- Four of these carry a stack of two circuit boards above a robot's deck, on a pattern of 56 x 72 mm. 400 a year.
- Datum: the deck's top face, on the post's axis.
- Below: 3 mm deck with a 3.4 mm hole, and an M3 lock nut 4 mm high under it.
- Above: the lower board, 1.6 mm thick with 3.2 mm holes. The next post's M3 stud, 6 mm long, comes down through it into this part.
- Solder ends stick out 1.3 mm below that board. Between the posts stands a guide 19.2 mm high, and at least 4 mm must stay free over it for wiring.
- A battery drawer slides past, 5 mm from the axis.
- Pulling a plug puts 5 N sideways on each post; the deck and the lower board keep its ends square.

Height comes first: 19.2 + 4 + 1.3 = 24.5 mm, so the post is 25 mm long. At 20 mm the solder ends would sit 0.5 mm below the top of the guide.

It is turned from 5 mm hexagon bar in free-cutting brass, C360, nickel plated. The flats take a spanner, and the corners reach 2.9 mm from the axis, clear of the drawer.

The lower end is an M3 stud 8 mm long. Deck and lock nut use 7 mm, which leaves 1 mm through the nut. A relief of 2.3 mm diameter and 1.5 mm length under the shoulder lets the hexagon seat flat, and it stays inside the deck's thickness.

The upper end is drilled 9 mm deep and tapped for 7 mm. The next stud enters by 4.4 mm and can't bottom.

In bending, 5 N x 25 / 2 = 63 N mm on the relief's 1.19 mm³ is about 53 MPa, which this brass carries.

The part in OpenSCAD (millimetres):

```openscad
// Long spacer.

$fn = 96;

LONG_SPACER = 25;
LONG_STUD = 8;
SPACER_AF = 5;
SPACER_DRILL = 9;
SPACER_TAP = 7;
STUD_RELIEF = [2.3, 1.5];

eps = 0.01;

length = LONG_SPACER;
stud_length = LONG_STUD;

neck = STUD_RELIEF[0];
relief = STUD_RELIEF[1];

module stud() {
    rotate_extrude()
        polygon([
            [0, eps],
            [neck / 2, eps],
            [neck / 2, -relief],
            [1.5, -relief],
            [1.5, 0.4 - stud_length],
            [1.1, -stud_length],
            [0, -stud_length]
        ]);
}

module hole() {
    rotate_extrude()
        polygon([
            [0, length + eps],
            [0, length - SPACER_DRILL - 0.75],
            [1.25, length - SPACER_DRILL],
            [1.25, length - SPACER_TAP],
            [1.5, length - SPACER_TAP],
            [1.5, length + eps]
        ]);
}

module post() {
    difference() {
        union() {
            cylinder(h = length, r = SPACER_AF / 2 / cos(30), $fn = 6);
            stud();
        }
        hole();
    }
}

post();
```
